Lower arm of a palletizing robot, between two cheeks. Datum: shoulder axis and middle plane, left positive.

- Left: drive output face at +105, spigot 100. It has twenty M12 threads on a 205 circle, and M16 clearance holes on a 144 circle for bolts from behind. A 10 mm dowel stands on that circle, straight ahead. Peak torque 9,300 N m.
- M12 screws are driven from the right, through a 284 bore.
- Right: a coaxial 50 mm pin supports the arm; its spacer ends at −52, and an M16 screw clamps it.
- Elbow, 945 up: bearings 75 × 20 from +104 and 90 × 23 from −104, outward, with seals of 68 × 7 and 80 × 7 inboard of them. The upper arm needs ±90 between them and folds from 25° to 155°.
- Two end buffers, 34 × 78, back to back with seats 48 apart, centred at +116 and radius 184, 35° ahead of the arm.
- A 28 mm cable bundle enters between the shoulder supports and leaves at the elbow. Its clamp must be reachable.
- Behind the arm, at −33, swings a rod that stays parallel to it. Two rubber dampers on the arm, 62 × 64 and 20 high, catch the rod just past either end of the fold.
- At zero, with the arm upright, an 8 mm gauge pin enters it from the left, 119 ahead of the shoulder axis and 153 above.
- 1,000 a year.

Torque at one end, a fork at the other and cables inside call for a hollow box. Ductile iron, sand-cast with cores, gives that in one piece.

Most walls are 10 mm. Toward the shoulder the hollow narrows and they grow to about 25 to 40 mm, because the section there is opened for the cables. At the lower end of the side windows the peak moment is 5.1 kN m on roughly 280 cm³, or 18 MPa.

The right foot, bored for the 50 mm pin, hides a quarter of the left screw ring. I use fifteen M12 in the open part and three M16 from behind. At 70 and 130 kN each and a friction of 0.12, they hold about 16 kN m.

The elbow ears are solid. Scoops at front and back let the upper arm fold. Windows of about 235 × 79 in both sides let the cable clamp in.

A lug on the left side carries both buffers.

The model, in CadQuery:

```python
"""Lower arm."""

import math
import cadquery as cq

LOWER_ARM = 945
DRAFT, STOCK, LEAD_IN, GATE_ROOT = 1.5, 3, 0.8, 4
PITCH = {3: 0.5, 4: 0.7, 5: 0.8, 6: 1, 8: 1.25, 10: 1.5, 12: 1.75, 16: 2, 20: 2.5, 24: 3}
CLEAR = {3: 3.4, 4: 4.5, 5: 5.5, 6: 6.6, 8: 9, 10: 11, 12: 13.5, 16: 17.5, 24: 26}
DOWEL_D = 10
GAUGE_D = 8
OUTPUT_Y = 105
OUTPUT_PILOT = 100
OUTPUT_CIRCLE = 205
THROUGH_CIRCLE = 144
THROUGH_BOLT_ANGLES = [a + s * 22 for a in (60, 180, 300) for s in (-1, 0, 1)]
ARM_FOOT_Y = 75
LUG_ANGLE = 35
LUG_R = 184
LUG_HALF = 24
LUG_L = 78
ZERO_2 = (119, 153)
ELBOW_BEARING = dict(d=45, outer=75, width=20)
RIGHT_ELBOW_BEARING = dict(d=55, outer=90, width=23)
ELBOW = dict(bearing=ELBOW_BEARING, seat_y=104, ear_y=126, collar=63, seal=68)
RIGHT_ELBOW = dict(ELBOW, bearing=RIGHT_ELBOW_BEARING, ear_y=128, collar=75, seal=80)  # stouter, since it also carries the links that keep the wrist level
PIVOT_SEAL_W = 7
CAGE_ROOM = 4
FORK_GAP = 90
ROD_Y = -33
SHOULDER_BEARING = dict(d=50, outer=90, width=28)
RIGHT_FOOT_Y, RIGHT_FOOT_R, RIGHT_FOOT_SEAT = 52, 46, 28
FEET_MIDDLE, FEET_GAP, FEET_ARCH = 31, 66, 70  # the harness enters the lower arm between its feet
ARM_WALL = 10
CLAMP_WALL = 24
CLAMP_GRIP = 22
LOWER_ARM_ROWS = [
    (10, -50, 120, -36, 97, 22), (105, -48, 141, -44, 98, 24), (200, -38, 146, -64, 98, 26), (295, -31, 144, -91, 98, 28),
    (390, -29, 140, -97, 98, 28), (485, -30, 135, -98, 98, 28), (580, -34, 126, -104, 104, 28), (675, -42, 114, -117, 117, 26),
    (770, -51, 99, -123, 123, 22), (860, -58, 81, -123, 123, 16), (945, -59, 59, -123, 123, 12)]
THROAT_ROWS = [(30, -22, 92, -29, 29, 20), (120, -25, 110, -42, 37, 22), (310, -32, 146, -130, 68, 24)]  # the lower arm's hollow narrows toward the gap between its feet
X, Y, Z = cq.Vector(1, 0, 0), cq.Vector(0, 1, 0), cq.Vector(0, 0, 1)
ORIGIN = cq.Vector(0, 0, 0)
LEVEL, SIDE, FRONT = cq.Plane.named("XY"), cq.Plane.named("XZ"), cq.Plane.named("YZ")  # the side view looks toward -y


def polar(r, angle, z=0):
    return cq.Vector(r * math.cos(math.radians(angle)), r * math.sin(math.radians(angle)), z)


def side_ring(circle, count, about, start=0):
    """Points evenly spaced on a circle about an axis along y."""
    spots = [polar(circle / 2, start + 360 * k / count) for k in range(count)]
    return [about + cq.Vector(p.x, 0, p.y) for p in spots]


def outline(*points):
    """A closed wire through corners (u, v) or, rounded, (u, v, radius)."""
    if sum(a[0] * b[1] - a[1] * b[0] for a, b in zip(points, points[1:] + points[:1])) < 0:
        points = points[::-1]
    spots, runs = [cq.Vector(p[0], p[1], 0) for p in points], []
    for k, (here, point) in enumerate(zip(spots, points)):
        if len(point) < 3:
            runs.append([here])
            continue
        back, on = (spots[k - 1] - here).normalized(), (spots[(k + 1) % len(spots)] - here).normalized()
        half = math.acos(back.dot(on)) / 2
        leg = point[2] / math.tan(half)
        runs.append([here + back * leg, here + (back + on).normalized() * (point[2] * (1 / math.sin(half) - 1)), here + on * leg])
    edges = [cq.Edge.makeThreePointArc(*run) for run in runs if len(run) == 3]
    edges += [cq.Edge.makeLine(a[-1], b[0]) for a, b in zip(runs, runs[1:] + runs[:1]) if (a[-1] - b[0]).Length > 1e-6]
    return cq.Wire.assembleEdges(edges)


def oblong(u, v, length, width, radius, angle=0):
    corners = [(a * length / 2, b * width / 2, radius) for a, b in ((1, 1), (-1, 1), (-1, -1), (1, -1))]
    return outline(*corners).moved(cq.Location(cq.Vector(u, v, 0), Z, angle))


def drawn(wire, plane, height=0):
    """A workplane with the wire drawn at a height over it."""
    place = plane.location * cq.Location(cq.Vector(0, 0, height))
    return cq.Workplane(plane).add(wire.moved(place)).toPending()


def prism(wire, plane, low, high, edge=0):
    """A straight extrusion between two heights over a plane, its rims rounded by edge."""
    part = drawn(wire, plane, low).extrude(high - low)
    if edge:
        part = part.faces(cq.selectors.ParallelDirSelector(plane.zDir)).edges().fillet(edge)
    return part


def block(x0, x1, y0, y1, z0, z1, radius=0):
    wire = oblong((x0 + x1) / 2, (y0 + y1) / 2, x1 - x0, y1 - y0, radius) if radius else outline((x0, y0), (x1, y0), (x1, y1), (x0, y1))
    return prism(wire, LEVEL, z0, z1)


def slab(wire, plane, below, above, edge=0, draft=DRAFT):
    """A cast plate: it leans in to both sides of its parting plane, and its rims are rounded by edge."""
    halves = [drawn(wire, plane).extrude(amount, taper=draft) for amount in (above, -below) if amount]
    part = halves[0]
    for half in halves[1:]:
        part = part.union(half)
    if edge:
        ends = part.faces(cq.selectors.ParallelDirSelector(plane.zDir))
        part = ends.filter(lambda f: abs((f.Center() - plane.origin).dot(plane.zDir)) > 0.1).edges().fillet(edge)
    return part


def turned(profile, centre=ORIGIN, way=Z):
    """The solid of a profile of (radius, height[, corner radius]) about an axis."""
    solid = drawn(outline(*profile), SIDE).revolve(360, (0, 0), (0, 1))
    return cq.Workplane(obj=solid.val().moved(cq.Plane(centre, None, way).location))


def rod(d, low, high, centre=ORIGIN, way=Z):
    return turned([(0, low), (d / 2, low), (d / 2, high), (0, high)], centre, way)


def lean(height):
    return abs(height) * math.tan(math.radians(DRAFT + 0.5))


def barrel(x, z, y0, y1, r, parting=None, edge=5):
    """A cast boss along y, with draft from its parting."""
    mid = (y0 + y1) / 2 if parting is None else parting
    waist = [mid] * (y0 < mid < y1)
    outside = [(r - lean(y0 - mid), y0, edge), *[(r, y) for y in waist], (r - lean(y1 - mid), y1, edge)]
    return turned([*outside, (0, y1), (0, y0)], cq.Vector(x, 0, z), Y)


def lofted(rows, wall=0):
    """An arm through its rows, crowned toward the parting at y = 0; with a wall, the room inside."""
    wires = []
    for station, u0, u1, y0, y1, r in rows:
        u0, u1, y0, y1, r, crown = u0 + wall, u1 - wall, y0 + wall, y1 - wall, max(r - wall, 6), 0.06
        row = outline((u1, 0), (u1 - crown * y1, y1, r), (u0 + crown * y1, y1, r), (u0, 0), (u0 - crown * y0, y0, r), (u1 + crown * y0, y0, r))
        wires.append(row.moved(cq.Location(Z * station)))
    return cq.Workplane(obj=cq.Solid.makeLoft(wires))


def seams(whole, *parts):
    """The edges of a whole that none of its parts had."""
    old = cq.Compound.makeCompound([e for part in parts for e in part.edges().vals()])
    fresh = [e for e in whole.edges().vals() if cq.Vertex.makeVertex(*e.positionAt(0.5).toTuple()).distance(old) > 0.001]
    return whole.newObject(sorted(fresh, key=lambda e: e.positionAt(0.5).dot(cq.Vector(1, 2, 3))))


def blend(part, solid, radius):
    """Adds a solid to a casting and rounds the seams."""
    return seams(part.union(solid), part, solid).fillet(radius)


def point_of(d):
    """Length of a 140 degree drill point; drills over 25 are flat."""
    return d / 2 * math.tan(math.radians(20)) * (d <= 25)


def tools(profile, points, out):
    """The same turned tool at every point."""
    return cq.Workplane().newObject([turned(profile, p, out).val() for p in points])


def facing(points, out, d, inner=0, rise=STOCK + 2):
    return tools([(inner / 2, 0), (d / 2, 0), (d / 2, rise), (inner / 2, rise)], points, out)


def strip(a, b, out, d, rise=STOCK + 2):
    """The path of a facing cutter from a to b."""
    return cq.Workplane(cq.Plane((a + b) * 0.5, b - a, out)).slot2D((b - a).Length + d, d).extrude(rise)


def bore(points, out, d, depth, lead=LEAD_IN):
    r = d / 2
    return tools([(0, 0), (r + lead, 0), (r, -lead), (r, -depth), (0, -depth)], points, out)


def drilled(points, out, d, depth):
    return tools([(0, 0), (d / 2, 0), (d / 2, -depth), (0, -depth - point_of(d))], points, out)


def reamed(points, out, d, depth):
    return drilled(points, out, d, depth + 2)


def tapped(points, out, d, depth):
    pilot, full = round(d - PITCH[d] + 0.001, 1), depth + 2.5 * PITCH[d]
    profile = [(0, 0), (d / 2, 0), (d / 2, -depth), (pilot / 2, -depth), (pilot / 2, -full), (0, -full - point_of(pilot))]
    return tools(profile, points, out)


LUG = cq.Plane(
    cq.Vector(polar(LUG_R, 90 - LUG_ANGLE).x, 116, polar(LUG_R, 90 - LUG_ANGLE).y),
    Y,
    cq.Vector(math.cos(math.radians(LUG_ANGLE)), 0, -math.sin(math.radians(LUG_ANGLE))))
LUG_SEATS = [
    cq.Plane(LUG.location * cq.Location(ORIGIN, X, turn) * cq.Location(Z * LUG_HALF) * cq.Location(ORIGIN, Y, DRAFT))
    for turn in (0, 180)]
LOWER_ARM_GATE, GATE_D = cq.Vector(146.5, 0, 210), 32  # what stays of a casting's runner, on the parting
LOWER_CLAMP = cq.Vector(52, 74.5, 370)
FOOT_SCREWS, ARM_BOLT_ANGLES = side_ring(OUTPUT_CIRCLE, 20, Y * ARM_FOOT_Y, 135)[:15], THROUGH_BOLT_ANGLES[-3:]
ARM_DAMPERS = [cq.Vector(-72, ROD_Y, 345), cq.Vector(-36, ROD_Y, 490)]  # the rod meets the first at 21 and at 162.5 degrees between the arms, and then the second


def ear_cuts(left, right, x, z):
    """Both ears of a fork: face, bearing seat and seal seat."""
    cuts, axis = [], cq.Vector(x, 0, z)
    for journal, way in ((left, Y), (right, -Y)):
        ear_y, seat_y = journal["ear_y"], journal["seat_y"]
        shoulder_y = seat_y - CAGE_ROOM - PIVOT_SEAL_W
        cuts += [
            facing([axis + way * ear_y], way, 112, 30),  # ear face
            bore([axis + way * ear_y], way, journal["bearing"]["outer"], ear_y - seat_y),  # bearing seat
            bore([axis + way * seat_y], way, journal["seal"], CAGE_ROOM + PIVOT_SEAL_W),  # seal seat
            bore([axis + way * shoulder_y], way, journal["collar"] + 2, 5, lead=0),  # seal shoulder
        ]
    return cuts


def clamp_cuts(points):
    """The clamps inside an arm are screwed on from its left side."""
    return [
        bore([p + Y * CLAMP_WALL for p in points], Y, 18, CLAMP_WALL - CLAMP_GRIP, lead=0),  # clamp screw seats
        drilled([p + Y * CLAMP_GRIP for p in points], Y, CLEAR[8], CLAMP_GRIP + 1),  # cable clamps
    ]


def lower_arm_skin():
    part = lofted(LOWER_ARM_ROWS)
    part = blend(part, barrel(0, LOWER_ARM, -RIGHT_ELBOW["ear_y"] - STOCK, ELBOW["ear_y"] + STOCK, 67, parting=0, edge=9), 4)
    part = blend(part, barrel(0, 0, 40, OUTPUT_Y + STOCK, 132, parting=40), 4)
    lug_width = 2 * (LUG_HALF + LUG.origin.y * math.tan(math.radians(DRAFT)))
    part = blend(part, slab(oblong(LUG.origin.x, LUG.origin.z, LUG_L, lug_width, 7, 90 - LUG_ANGLE), SIDE, 134, 0, 4), 4)
    part = part.union(turned([(0, -RIGHT_FOOT_Y - STOCK), (RIGHT_FOOT_R - STOCK, -RIGHT_FOOT_Y - STOCK), (70, -28), (72, 20), (0, 20)], way=Y))  # right foot
    for pad in ARM_DAMPERS:
        part = part.union(slab(outline((pad.x - STOCK, pad.z - 36, 8), (pad.x - STOCK, pad.z + 36, 8), (-18, pad.z + 62, 4), (-18, pad.z - 62, 4)), SIDE, 8, 68, 2))
    return part


def fork_gap(wall=0):
    """The room between the elbow's ears, with the scoops into which the upper arm folds and its tail swings."""
    profile = outline((172, 500, 60), (-1, 893, 26 - wall), (-81, 550, 60), (-260, 550, 60), (-260, 1090, 60), (320, 1090, 60), (320, 500, 60))
    profile = profile.moved(cq.Location(cq.Vector(0.3 * wall, -3.1 * wall, 0)))
    return prism(profile, SIDE, -FORK_GAP - wall, FORK_GAP + wall, 42 + wall)


def lower_arm_rooms():
    low, high = ARM_DAMPERS
    throat = lofted(THROAT_ROWS).translate((0, FEET_MIDDLE, 0))
    hollow = (
        lofted(LOWER_ARM_ROWS[:-2], ARM_WALL)
        .cut(fork_gap(ARM_WALL))
        .cut(block(-100, 200, -120, 120, -10, THROAT_ROWS[-1][0] - 5).cut(throat))
        .cut(rod(30, 0, 40, LOWER_CLAMP, Y))
        .cut(block(-60, -8, -60, -6, high.z - 22, high.z + 22, 10))
        .union(slab(oblong(-30, low.z, 52, 72, 14), FRONT, -low.x - 26, 0, 5, draft=4))
    )
    # the driver's way to the screws, round the right foot, and the arch between the feet
    disc = turned([(0, -90), (125, -90), (118, ARM_FOOT_Y - STOCK), (0, ARM_FOOT_Y - STOCK)], way=Y)
    core = prism(outline((-46, 150), (-72, -63, 60), (55, -63, 50), (72, FEET_ARCH, 20), (150, FEET_ARCH), (150, 150)), SIDE, -ARM_FOOT_Y, 100)
    foot = seams(disc.cut(core), disc, core).filter(lambda e: -50 <= e.positionAt(0.5).y <= 50).fillet(6)
    foot = (
        foot.faces(">Y").edges().fillet(4)
        .union(prism(oblong(FEET_MIDDLE, -20, FEET_GAP, 2 * FEET_ARCH + 40, 30), FRONT, -72, 72).intersect(rod(230, -90, 90, way=Y)))
        .union(turned([(0, FEET_MIDDLE), (45, FEET_MIDDLE), (41, 150), (0, 150)], way=Y))
    )
    slant = prism(outline((40.5, -40), (40.5, FEET_ARCH, 30), (-70, FEET_ARCH), (-70, -40)), FRONT, 91, 170)
    window = slab(oblong(44, 550, 240, 84, 36, 93), SIDE, 150, 150)
    cable_way = prism(oblong(0, 790, 84, 230, 36), FRONT, -90, 4)
    ears = barrel(0, LOWER_ARM, -170, 170, ELBOW["seal"] / 2 - 1)
    return [hollow, fork_gap(), foot, slant, window, cable_way, ears]


LOWER_ARM_CUTS = [
    facing([Y * OUTPUT_Y], Y, 270, 60),  # reducer face
    bore([Y * OUTPUT_Y], Y, OUTPUT_PILOT, 45),  # reducer pilot
    drilled([cq.Vector(p.x, OUTPUT_Y, p.z) for p in FOOT_SCREWS], Y, CLEAR[12], 34),  # reducer screws
    tapped([cq.Vector(p.x, OUTPUT_Y, -p.y) for p in (polar(THROUGH_CIRCLE / 2, a) for a in ARM_BOLT_ANGLES)], Y, 16, 26),  # reducer bolts: blind, since the heads stand in oil
    reamed([cq.Vector(THROUGH_CIRCLE / 2, OUTPUT_Y, 0)], Y, DOWEL_D, 14),  # reducer dowel
    facing(FOOT_SCREWS, -Y, 24),  # screw seats
    facing([Y * -RIGHT_FOOT_Y], -Y, 2 * RIGHT_FOOT_R + 4),  # right foot
    bore([Y * -RIGHT_FOOT_Y], -Y, SHOULDER_BEARING["d"], RIGHT_FOOT_SEAT),  # shoulder pin seat
    tapped([Y * (RIGHT_FOOT_SEAT - RIGHT_FOOT_Y)], -Y, 16, 27),  # shoulder pin screw
    *ear_cuts(ELBOW, RIGHT_ELBOW, 0, LOWER_ARM),
    *[strip(pad - Y * 30, pad + Y * 36, -X, 100) for pad in ARM_DAMPERS],  # damper seats
    tapped(ARM_DAMPERS, -X, 8, 18),  # damper screws
    *[tapped([seat.origin], seat.zDir, 8, 17) for seat in LUG_SEATS],  # lug damper screws
    *clamp_cuts([LOWER_CLAMP]),
    reamed([cq.Vector(ZERO_2[0], 134, ZERO_2[1])], Y, GAUGE_D, 8),  # zero of axis 2
]

part = lower_arm_skin()
for room in lower_arm_rooms():
    part = part.cut(room)
part = part.union(rod(GATE_D, -GATE_ROOT, 0, LOWER_ARM_GATE, X))
for tool in LOWER_ARM_CUTS:
    part = part.cut(tool)

result = part
```
